The pull rod of a robot's spring balancer ends in this part, which a pin joins to the lower arm.

Interfaces, from the pin's axis:
- spherical plain bearing for a 50 mm pin: outer ring ⌀75 × 28, centred on the rod's axis;
- rod ⌀60, its end face 100 mm away, joined by an M30 × 2 stud that enters 35 mm;
- the stud joint is tightened to 1200 N m, which presses the rod's end on with about 250 kN, and must not work loose.

Loads: a pull of 59 to 101 kN that varies with every move of the arm.

Room: 80 mm between the arm's two faces, along the pin.

Quantity: 40 a year.

A pull that varies between 59 and 101 kN, and 250 kN of clamp force on a small face, call for a strong steel. At 40 a year I mill the eye from a block of 42CrMo4 in two set-ups.

It is 70 mm thick, which leaves 5 mm on each side in the 80 mm gap. The head is about ⌀116 round a ⌀75 bore. The two walls beside the bearing give 2 × 20.5 × 70 = 2870 mm², so the pull makes 35 MPa there. The bore stops at a ledge that centres the bearing ring.

The shank is 70 mm square, so the rod's whole end face lands on it, at about 118 MPa. Fillets of 30 mm lead from shank to head. The M30 × 2 thread is 40 mm deep. An M12 thread crosses it 20 mm from the end face, so that a set screw can lock the stud.

The model, in CadQuery:

```python
"""Rod eye."""

import cadquery as cq

LEAD_IN = 1
PRESS = 0.01

BEARING_OUTER, BEARING_WIDTH = 75, 35  # GE50
SPHERE_INSET = 3.5

EYE_RADIUS, EYE_WIDTH, EYE_SHANK = 58, 70, 100
ROD_THREAD = 30
ROD_THREAD_PITCH = 2
ROD_THREAD_LENGTH = 40

EYE_OUTLINE = [(-EYE_SHANK, -35), (-70, -35), (-35, -EYE_RADIUS), (EYE_RADIUS, -EYE_RADIUS),
               (EYE_RADIUS, EYE_RADIUS), (-35, EYE_RADIUS), (-70, 35), (-EYE_SHANK, 35)]
NECK_ROUNDING = 30
NOSE_ROUNDING = 0.495 * (EYE_RADIUS + 35)

blank = (
    cq.Workplane("XY")
    .polyline(EYE_OUTLINE)
    .close()
    .extrude(EYE_WIDTH / 2, both=True)
    .edges("|Z")
    .edges("not (<X or >X)")
    .fillet(NECK_ROUNDING)
    .edges("|Z")
    .edges(">X")
    .fillet(NOSE_ROUNDING)
)

# the bearing's seat, with a lead-in at its mouth
housing = BEARING_OUTER / 2 - PRESS
seat_floor = SPHERE_INSET - BEARING_WIDTH / 2
eye = (
    blank.faces(">Z")
    .workplane(origin=(0, 0, 0))
    .cboreHole(2 * 34.5, 2 * housing, EYE_WIDTH / 2 - seat_floor)
    .edges(cq.selectors.BoxSelector((-40, -40, EYE_WIDTH / 2 - 0.5), (40, 40, EYE_WIDTH / 2 + 0.5), boundingbox=True))
    .chamfer(LEAD_IN)
)

# the tapped hole for the rod, with its drill point
core = (ROD_THREAD - ROD_THREAD_PITCH) / 2
thread_end = ROD_THREAD_LENGTH - EYE_SHANK
drill_end = thread_end + 3 * ROD_THREAD_PITCH
rod_hole = (
    cq.Workplane("XY")
    .polyline([(-EYE_SHANK, 0), (-EYE_SHANK, ROD_THREAD / 2), (thread_end, ROD_THREAD / 2),
               (thread_end, core), (drill_end, core), (drill_end + 0.6 * core, 0)])
    .close()
    .revolve(360, (0, 0, 0), (1, 0, 0))
)

# the lock screw's hole opens into the rod's
lock_hole = (
    cq.Workplane("XY", origin=(20 - EYE_SHANK, 0, EYE_WIDTH / 2))
    .circle(12 / 2)
    .extrude(-27)
)

result = eye.cut(rod_hole).cut(lock_hole)
```
